- Winding key of a small clockwork toy, turned between thumb and finger. It stays on the toy.
- Datum: the arbor's axis and its outer end.
- Arbor: a 2.4 mm square over the last 10 mm, with its corners rounded to a 3 mm circle. The key must not come off or slip.
- The arbor projects through a round window of 25.4 mm in the toy's side wall. The window's rim is a rounded bead, 1 mm thick, with its middle about 7 mm in from the arbor's end. The window's centre is 2.5 mm below the axis, and the key must turn without touching the rim.
- At assembly the key is already on the arbor when it passes out through the window, with the axis then 1.1 mm below the window's centre.
- Torque: 17 N mm in normal winding; 0.34 N m from a hand that winds on.
- Handled bare, so smooth and rust-free. 100,000 a year.

A solid key would need a broached square hole. Here one blank of soft 1 mm DC01 steel makes its own socket. Its cut edges must be deburred before the nickel that keeps rust off.

- **Socket:** two slits part the middle into three straps, 2, 4 and 2 mm wide. They are pressed up, down and up into V shapes that close on the square, which stands on its corner. They are formed 0.1 mm tight, so the key presses on and stays.
- **Wings:** two round lobes, 21.4 mm across in all, pass through the 25.4 mm window. They are widest 2.8 mm from the arbor's end, outside the wall. Where they cross it they have narrowed enough to clear the rim by about 1 mm at its nearest point.
- **Strength:** 0.34 N m puts 28 N on each lobe. The straps, 8 mm wide together, see 6 × 28 × 3.7 / 8 = 78 MPa, within soft steel's limit.

CAD program (CadQuery, mm):

```python
"""Key."""

from math import pi, sqrt, tan
import cadquery as cq

KEY_T, KEY_L, KEY_LOBE, KEY_LOBE_X, KEY_LOBE_Y, KEY_HEEL, KEY_CHAMFER = 1, 10, 4.7, 6, 2.8, 4, 2
KEY_SQUARE, KEY_BAND, KEY_SLIT, KEY_STRAP, KEY_BEND, KEY_GRIP = 2.4, 2, 1, 3.2, 0.5, 0.1  # the straps are tighter than the square by KEY_GRIP


def outline(points):
    """A closed outline through (x, y) or (x, y, corner radius)."""
    corners = [p[:2] for p in points]
    sketch = cq.Sketch().polygon(corners + corners[:1])
    for x, y, radius in (p for p in points if len(p) == 3):
        sketch = sketch.reset().vertices(cq.selectors.NearestToPointSelector((x, y, 0))).fillet(radius)
    return sketch.reset()


KEY_STRAPS = [(0, KEY_BAND, 1), (KEY_BAND + KEY_SLIT, KEY_L - KEY_BAND - KEY_SLIT, -1), (KEY_L - KEY_BAND, KEY_L, 1)]  # from, to, up or down


def key_strap():
    """The section of the key's sheet across one strap."""
    peak, half = (KEY_SQUARE - KEY_GRIP + KEY_T) / sqrt(2), KEY_T / 2
    shift, rise = half * tan(pi / 8), half * sqrt(2)
    inner, outer = KEY_BEND, KEY_BEND + KEY_T
    return outline([
        (-KEY_STRAP, -half),
        (-peak + shift, -half, outer),
        (0, peak - rise, inner),
        (peak - shift, -half, outer),
        (KEY_STRAP, -half),
        (KEY_STRAP, half),
        (peak + shift, half, inner),
        (0, peak + rise, outer),
        (-peak - shift, half, inner),
        (-KEY_STRAP, half),
    ])


def make_key():
    """A butterfly key. Three straps, pressed up and down in turn, grip the arbor's square; y runs in along the arbor."""
    key = (
        cq.Workplane("XY", origin=(0, 0, -KEY_T / 2))
        .polyline([(-KEY_LOBE_X, 0), (KEY_LOBE_X, 0), (KEY_LOBE_X, KEY_L - KEY_CHAMFER), (KEY_HEEL, KEY_L), (-KEY_HEEL, KEY_L), (-KEY_LOBE_X, KEY_L - KEY_CHAMFER)])
        .close()
        .extrude(KEY_T)
    )
    lobes = (
        cq.Workplane("XY", origin=(0, 0, -KEY_T / 2))
        .pushPoints([(-KEY_LOBE_X, KEY_LOBE_Y), (KEY_LOBE_X, KEY_LOBE_Y)])
        .circle(KEY_LOBE)
        .extrude(KEY_T)
    )
    key = key.union(lobes).cut(cq.Workplane("XY").box(2 * KEY_STRAP, 3 * KEY_L, 2 * KEY_T))
    for start, end, way in KEY_STRAPS:
        plane = cq.Plane(origin=(0, end, 0), xDir=(way, 0, 0), normal=(0, -1, 0))
        key = key.union(cq.Workplane(plane).placeSketch(key_strap()).extrude(end - start))
    return key


result = make_key()
```
